- Carries a chain idler on a post, and moves up and down to tension the chain in a vehicle's side.
- Datum: the idler's axis at its normal setting; z up, x along the chain.
- Post: a 20 mm pin, welded into this part; its 40 mm shoulder rests on the face.
- Fixed pad behind, 80 wide: four M10 screws at x ±22, z -58 and -140, each in a 16 mm guide bush with a 28 mm flange. Between pad and flange there is 20.3 mm of room.
- Travel: 5 down to join the chain, 31 up to take up wear.
- A threaded rod in the post, 12 mm in front of the face, holds the slide up.
- Load: when the vehicle drives or brakes, the chain presses the idler down with 8 kN at its normal setting and 11.4 kN at 31 up, up to 77 mm in front of that rod.
- Hull floor at z -232.
- Grease. 80 a year.

The chain hangs well out from the rod that holds it, so this plate is a bending part more than a slide: 11.4 kN x 77 mm = 878 N m with the slide fully up. The weakest section crosses two slots, where 47 of the 80 mm width is left. At 20 mm thick that gives 279 MPa in S355, which yields at 345. At 12 mm it would be 775, beyond yield.

The plate is plasma cut at that thickness, 80 x 219 with 10 mm corners, and the pin hole is drilled to 20.5. The four slots guide the movement, so they are milled: 16.4 wide for the 16 mm bushes, with 36 mm of travel, set off centre to give 5 down and 31 up. Plate of 20 mm can come half a millimetre or more too thick, and the bushes' flanges leave room for only 20.3, so where it is thicker the front face is milled down to 20 as well, before the post is welded in.

The slots stand in two pairs above each other, and the bushes 82 mm apart in height resist the tilting. The lower edge ends at z -191, which still clears the floor with the slide at its lowest.

The model, in build123d:

```python
"""Idler slide. Drawn lying flat: the brief's z is y here, the back lies on z = 0 and the post's shoulder rests on z = 20."""

from build123d import *

IDLER_BORE = 20
POST_D = 40
SLIDE_W, SLIDE_T, SLIDE_HOLE = 80, 20, IDLER_BORE + 0.5
SLIDE_SCREWS = [(x, z) for x in (-22, 22) for z in (-140, -58)]  # from the idler; they lie between the chain's two runs
SLIDE_SLACK, SLIDE_TAKE_UP = 5, 31  # to join the chain; to take up one pitch of wear
GUIDE_D = 16


def slide_blank():
    low, high = SLIDE_SCREWS[0][1] - SLIDE_TAKE_UP - 20, POST_D / 2 + 8
    with BuildPart() as slide:
        with BuildSketch():
            with Locations((0, (low + high) / 2)):
                RectangleRounded(SLIDE_W, high - low, 10)
            Circle(SLIDE_HOLE / 2, mode=Mode.SUBTRACT)
        extrude(amount=SLIDE_T)
    return slide.part


travel = SLIDE_SLACK + SLIDE_TAKE_UP
with BuildPart() as slide:
    add(slide_blank())
    with BuildSketch():
        with Locations(*[(x, z + SLIDE_SLACK - travel / 2) for x, z in SLIDE_SCREWS]):
            SlotCenterToCenter(travel, GUIDE_D + 0.4, rotation=90)
    extrude(amount=SLIDE_T, mode=Mode.SUBTRACT)

result = slide.part
```
